Behind a robot's beam lies an open channel with a motor and cables, which this part closes. The beam's rear is 132 mm high, stands between posts 660 mm apart and is set 2 mm in from their rear faces. From its middle, seen from the front, M4 threads lie at -300, 0 and 300 mm across, each 44 mm above and below. An air regulator of about 0.3 kg hangs on the outside by M4 threads in the beam at -236 and -180 mm, 44 mm below. A cord whose plug needs a 20 mm opening enters at -270 mm, 18 mm below. The motor ends 5 mm inside. Build 200 a year.

A flat sheet is enough here, because the beam backs it along its whole length. At 2 mm of DC01 it fills the step and ends flush with the posts.

It measures 659 x 131 mm, which leaves 0.5 mm all round for the powder coat and for the posts' tolerance. Six 4.8 mm holes fix it to the beam. Two more let the regulator's screws pass into the beam, so the beam carries the regulator and the sheet is only clamped between.

The cord's hole is 20 mm, so the plug goes through first and a split grommet closes round the cord afterwards. The laser cuts everything in one setting. The outer edges are then broken 0.3 mm, so that the powder holds on them.

The part in OpenSCAD (millimetres):

```openscad
// Back cover.

$fn = 96;

HALF = 330;                     // half the width of the base, and of the gap between the posts
SHEET = 2;
BEAM_Z = 540;
BEAM_H = 132;
BACK_SCREWS = [for (x = [-300, 0, 300], z = [-44, 44]) [x, BEAM_Z + z]];
BACK_HOLE = [-270, 522];
PLUG_WAY = 20;                  // the plugs of the driver's cord pass these holes before the split grommets go in
REGULATOR = [-208, 490];
REGULATOR_EAR = 28;
EDGE_BREAK = 0.3;               // of the cut edges of large sheets, which are brushed after the laser
SIDES = [-1, 1];
REGULATOR_SCREWS = [for (s = SIDES) [REGULATOR[0] + s * REGULATOR_EAR, BEAM_Z - 44]];
CORNER = 1;
eps = 0.01;

module outline(inset = 0) {
    offset(r = CORNER - inset)
        square([2 * HALF - 1 - 2 * CORNER, BEAM_H - 1 - 2 * CORNER], center = true);
}

// A sheet with the cut edges broken on both its faces.
module sheet() {
    hull() {
        linear_extrude(SHEET) outline(EDGE_BREAK);
        translate([0, 0, EDGE_BREAK])
            linear_extrude(SHEET - 2 * EDGE_BREAK) outline();
    }
}

module hole(at, r) {
    translate([at[0], at[1] - BEAM_Z, -eps])
        cylinder(r = r, h = SHEET + 2 * eps);
}

translate([0, SHEET, 0])
    rotate([90, 0, 0])
        difference() {
            sheet();
            for (at = concat(BACK_SCREWS, REGULATOR_SCREWS))
                hole(at, 2.4);
            hole(BACK_HOLE, PLUG_WAY / 2);
        }
```
